Design the end cover for the electronics of a robot's wrist joint. People work beside the arm, so it gets knocked and touched, and it must keep out dust and splashes (IP54). We need 1,600 a year.

Heights are from the top of the circuit board, on the joint's axis:

- Three pillars with M3 threads end at 7 mm, 33 mm from the axis, at 0°, 120° and 240°.
- Parts on the board reach 10.5 mm.
- The housing is 84 mm across. Its rim is a plane tilted by 9°, which crosses the axis at −9.2 mm and is highest at 0°.
- Inside the rim a lip, 80.2 mm wide, stands 3.5 mm up.
- A foam gasket on the rim is 1.5 mm thick and seals when pressed to 1 mm.
- No screw head may stand out of the cover's surface.
- The screws are M3 x 8 cap screws (ISO 4762), each with a nylon sealing washer, 5.8 mm wide and 0.5 mm thick, under its head.

At 1,600 a year a mould pays, and polycarbonate takes knocks in a thin wall. The wall is 1.6 mm, with 1° of draft so that the cap leaves the mould along its axis. The top edge is rounded with 8 mm, for hands and sleeves.

The ceiling lies 11.7 mm above the board, 1.2 mm clear of the tallest parts. The lower edge is cut parallel to the tilted rim, 1 mm from it, so the foam is squeezed by a third all round. The wall slips over the housing's lip with about 0.3 mm to each side.

The three screws pull on the pillars, not on the foam. Each boss stands on its pillar with a 2.5 mm floor, so the pillars set the gasket's height whatever the screw's torque. Wells above the floors sink the heads below the top face, and the washers under the heads keep splashes out of the screws' holes. Each boss is a 9.6 mm round, and a rib about 1 mm thick ties it to the side wall, which stiffens it. A boss that ran out solid into the wall would leave a lump about 4.6 mm thick behind its well, nearly three times the wall, which would sink and form voids as it cools. With the round, the thickest spot, where it meets the cap's rounded edge, is about 2.6 mm, hardly more than the boss's floor.

CAD program (CadQuery, mm):

```python
"""Small cap. The top of the circuit board, from which the brief measures, lies at z = 51.2; 0 degrees is along X."""

from math import cos, radians, sin, tan
import cadquery as cq

DRAFT = 1
CLEAR = {2.5: 2.9, 3: 3.4, 4: 4.5, 5: 5.5, 6: 6.6, 8: 9}
CAP_SLANT = 9
CAP_RECESS = 0.5
GASKET_GAP = 1
PILLAR_ANGLES = (0, 120, 240)
SCREW_SEAT = 2.5
BOSS_D, BOSS_RIB_T = 9.6, 1.2  # at the top face; the draft takes 0.24 off both by the foot


class SMALL:
    """The small joint size. Z runs along the axis toward the cap, X toward the side port; the origin is where both cross."""

    barrel_d, rim, pillar_r = 84, 42, 33
    cap, cap_wall, cap_round = 65, 1.6, 8
    drive_top, cap_pillar = 51.2, 7
    cap_boss = drive_top + cap_pillar


def polar(radius, angle):
    return radius * cos(radians(angle)), radius * sin(radians(angle))


def slope(angle):
    return tan(radians(angle))


def level(z, down=False):
    """A workplane at that height, looking up or down, with X kept."""
    return cq.Workplane(cq.Plane(origin=(0, 0, z), xDir=(1, 0, 0), normal=(0, 0, -1 if down else 1)))


def round_cone(foot_r, top_r, foot, top):
    """A cone on the axis, its seam turned away from the pillars."""
    cone = cq.Solid.makeCone(foot_r, top_r, top - foot, cq.Vector(0, 0, foot), cq.Vector(0, 0, 1))
    return cq.Workplane(obj=cone).rotate((0, 0, 0), (0, 0, 1), 60)


def pillar_cones(s, foot_r, top_r, foot, top):
    cone = cq.Solid.makeCone(foot_r, top_r, top - foot)
    return level(foot).pushPoints(pillars(s)).eachpoint(lambda loc: cone.moved(loc), True)


def slanted(s, lift=0):
    """The seam between a housing and its cap; it rises toward the port."""
    seam = cq.Plane(cq.Location((0, 0, s.rim), (0, -CAP_SLANT, 0)))
    return cq.Workplane(seam).workplane(offset=lift)


def pillars(s):
    return [polar(s.pillar_r, angle) for angle in PILLAR_ANGLES]


def cap_radius(s, z):
    return s.barrel_d / 2 - (z - s.rim) * slope(DRAFT)


def cap_body(s, inset=0):
    """The cap's outside, or with inset the room in it, before the slant is cut."""
    foot, top = s.rim - 15, s.cap - inset - CAP_RECESS * bool(inset)
    body = round_cone(cap_radius(s, foot) - inset, cap_radius(s, top) - inset, foot, top)
    return body.edges(">Z").fillet(s.cap_round - inset)


def boss_ribs(s, height):
    """Three thin ribs that tie the round bosses to the wall; solid bosses would sink there."""
    return (
        level(s.cap, down=True)
        .polarArray(s.pillar_r + 10, 0, 360, len(PILLAR_ANGLES))
        .slot2D(20 + BOSS_RIB_T, BOSS_RIB_T)
        .extrude(height, taper=DRAFT)
    )


def cut_screw_wells(s, body, floor, top):
    seat = floor + SCREW_SEAT
    wells = pillar_cones(s, 3, 3 + (top - floor) * slope(DRAFT), seat, seat + top - floor)
    holes = level(floor).pushPoints(pillars(s)).circle(CLEAR[3] / 2).extrude(SCREW_SEAT)
    return body.cut(wells).cut(holes)


def cap_room(s):
    height = s.cap - s.cap_boss
    bosses = pillar_cones(s, BOSS_D / 2 - height * slope(DRAFT), BOSS_D / 2, s.cap_boss, s.cap)
    return cap_body(s, s.cap_wall).cut(bosses).cut(boss_ribs(s, height))


s = SMALL

lid = (
    cap_body(s)
    .cut(cap_room(s))
    .intersect(slanted(s, GASKET_GAP).rect(120, 120).extrude(60))
    .cut(round_cone(s.pillar_r - 2, s.pillar_r - 1, s.cap - CAP_RECESS, s.cap))
)

result = cut_screw_wells(s, lid, s.cap_boss, s.cap)
```
